- Connects the lifting nut of a patient lift to its carriage beam. Datum: the screw's axis, at the beam's mid-height.
- Beam: its rear face is 40 mm ahead of the axis, with four 6.6 mm holes at ±16 mm across and ±15 mm in height. Screws come from the front.
- Nut: body 32 mm across and 45 long, pointing up; flange 50 mm across below it, with four 5.5 mm holes at ±14.5 mm both ways.
- Position magnet, 6 × 2.5 mm: faces the patient's right, level with the axis and at mid-height.
- Room: a sheet guard leaves 29 mm on either side of the axis and 26 mm behind it. On the patient's right, the ends of the limit switches' screws come through it, to 27 mm from the axis; the block travels past them.
- Load: 3 kN at peak, along the screw.
- 100 pieces a year, indoors.

The carriage should rest on the nut's flange, so that the flange screws only stop the nut from turning. The block therefore sits on top of the flange, with a 32.1 mm bore for the nut's body.

It is milled from 6061 aluminium, 52 × 63 × 50 mm. That leaves 3 mm to the guard at the sides and behind, but only 1 mm to the ends of the switches' screws on the right, and about 10 mm of metal beside the bore. The 50 mm height covers the nut's body and puts 10 mm above and below the beam's screws.

The load acts 40 mm from the beam: 3 kN × 40 mm = 120 N m. Tipping about the block's edge, this pulls the far pair of M6 screws with about 1.4 kN each, which is light for M6. Their threads are 17 mm deep. The four M5 threads for the flange are 12 mm deep, and the magnet has a shallow blind seat in the right side. The threads in the face toward the beam are tapped in a jig.

The model, in build123d:

```python
"""Nut block."""

from build123d import *

MAGNET_SEAT = (6.1, 2.5)
BEAM_FACE = -55
BEAM_T = 15
BEAM_BACK = BEAM_FACE + BEAM_T
NUT_H, NUT_SCREWS = 50, [(x, z) for x in (-16, 16) for z in (-15, 15)]
LIFT_NUT_SCREWS = [(x, y) for x in (-14.5, 14.5) for y in (-14.5, 14.5)]
PITCH = {3: 0.5, 4: 0.7, 5: 0.8, 6: 1, 8: 1.25, 10: 1.5, 12: 1.75}
LEAD_IN = 0.5
X, Y, Z = Vector(1, 0, 0), Vector(0, 1, 0), Vector(0, 0, 1)
DOWN = (Align.CENTER, Align.CENTER, Align.MAX)


def at(point, way=Z):
    return Location(Plane(point, z_dir=way))


def block(xs, ys, zs, mode=Mode.ADD):
    with Locations((sum(xs) / 2, sum(ys) / 2, sum(zs) / 2)):
        Box(abs(xs[1] - xs[0]), abs(ys[1] - ys[0]), abs(zs[1] - zs[0]), mode=mode)


def drill(points, way, d, depth, lead=0):
    """Holes in the face that looks along way; one of a screw's own size is tapped."""
    with Locations(*[at(p, way) for p in points]):
        Cylinder(d / 2, depth, align=DOWN, mode=Mode.SUBTRACT)
        if lead:
            Cone(d / 2, d / 2 + lead, lead, align=DOWN, mode=Mode.SUBTRACT)


def tap(points, way, size, depth):
    drill(points, way, size, depth)
    drill(points, way, round(size - PITCH[size], 1), depth + 2 * PITCH[size])


with BuildPart() as p:
    block((-26, 26), (BEAM_BACK, 23), (-NUT_H / 2, NUT_H / 2))
    drill([(0, 0, -NUT_H / 2)], -Z, 32.1, NUT_H, LEAD_IN)
    tap([(x, y, -NUT_H / 2) for x, y in LIFT_NUT_SCREWS], -Z, 5, 12)
    tap([(x, BEAM_BACK, z) for x, z in NUT_SCREWS], -Y, 6, 17)
    drill([(-26, 0, 0)], -X, *MAGNET_SEAT)

result = p.part
```
